Gratings also pass unwanted orders of light. A stepper motor in this monochromator therefore turns one of seven filters into the beam, just before the entrance slit. The part wanted here holds the filters.

All depths are from the motor's mounting flange:

- Shaft: 5 mm, round, ending at 20 mm.
- The beam runs parallel to the shaft, 23 mm from its axis.
- Filters: seven, 8 mm in diameter and 2 mm thick, each with 6 mm kept clear.
- Home position: an inductive sensor with a range of 1.5 mm faces the part, its tip at 13.2 mm depth, 23 mm from the axis and opposite the beam. It must respond once a turn, with a filter in the beam.
- Room: depths 8 to 26 mm, and a radius of 29.5 mm about the shaft. The bay is open at the top for tools during assembly.
- No reflections into the slit.
- 1,000 a year.

Seven filters on a 23 mm radius are 51.4 degrees apart, which leaves ample metal between them. The disc is 57 mm across: 1.45 mm of rim stays outside each filter seat, and the wheel clears its bay by 1 mm.

I turn disc, hub and bore from aluminium 6061-T6 in one chucking, so that the disc runs true, then mill the seats. Black anodising keeps reflections low.

Each seat is 8.1 mm wide and 2.5 mm deep in a 4 mm disc, with a 6 mm hole behind it. The filter is glued against a 1.5 mm shoulder, since the disc stands upright and the seat is open, and lies 0.5 mm below the face, safe from scratches.

The hub, 14 mm across and 9 mm long, faces the motor. An M3 set screw through its 4.5 mm wall can be reached from above.

An aluminium disc could trigger the sensor all the way round. So it stays 4.8 mm from the tip, beyond the 1.5 mm range, and a press-fit hole takes a 3 mm steel pin that stands out to the sensor. With seven filters, the point opposite any filter is a gap, and the pin sits there.

The part in OpenSCAD (millimetres):

```openscad
// Filter wheel. z = 0 is the disc's face toward the motor, 18 mm deep from the motor's flange.
// z points away from the motor; -y is up when the index pin faces the sensor.

$fn = 96;
eps = 0.01;

PRESS = 0.03;  // interference of dowels
DOWEL_D = 3;
SHAFT_D = 5;
WHEEL_R = 23;
WHEEL_D = 57;
WHEEL_T = 4;
HUB_D = 14;
HUB_L = 9;
FILTERS = 7;
FILTER_D = 8;
FILTER_SEAT = 1.5;
FILTER_BORE = FILTER_D + 0.1;
FILTER_CLEAR = 6;

// A filter's seat, open to the top, and the clear hole below it.
module filter_pocket() {
    translate([0, 0, -eps])
        cylinder(d = FILTER_CLEAR, h = WHEEL_T + 2 * eps);
    translate([0, 0, FILTER_SEAT])
        cylinder(d = FILTER_BORE, h = WHEEL_T - FILTER_SEAT + eps);
}

module wheel() {
    difference() {
        union() {
            cylinder(d = WHEEL_D, h = WHEEL_T);
            translate([0, 0, -HUB_L])
                cylinder(d = HUB_D, h = HUB_L + WHEEL_T / 2);
        }

        translate([0, 0, -HUB_L - eps])
            cylinder(d = SHAFT_D, h = HUB_L + WHEEL_T + 2 * eps);

        for (i = [0 : FILTERS - 1])
            rotate([0, 0, i * 360 / FILTERS])
                translate([WHEEL_R, 0, 0])
                    filter_pocket();

        // for the index pin
        translate([-WHEEL_R, 0, -eps])
            cylinder(d = DOWEL_D - PRESS, h = WHEEL_T + 2 * eps);

        // for the set screw, from the shaft out through the hub's side, toward -y
        translate([0, 0, -HUB_L / 2])
            rotate([90, 0, 0])
                cylinder(d = 3, h = HUB_D / 2 + eps);
    }
}

wheel();
```
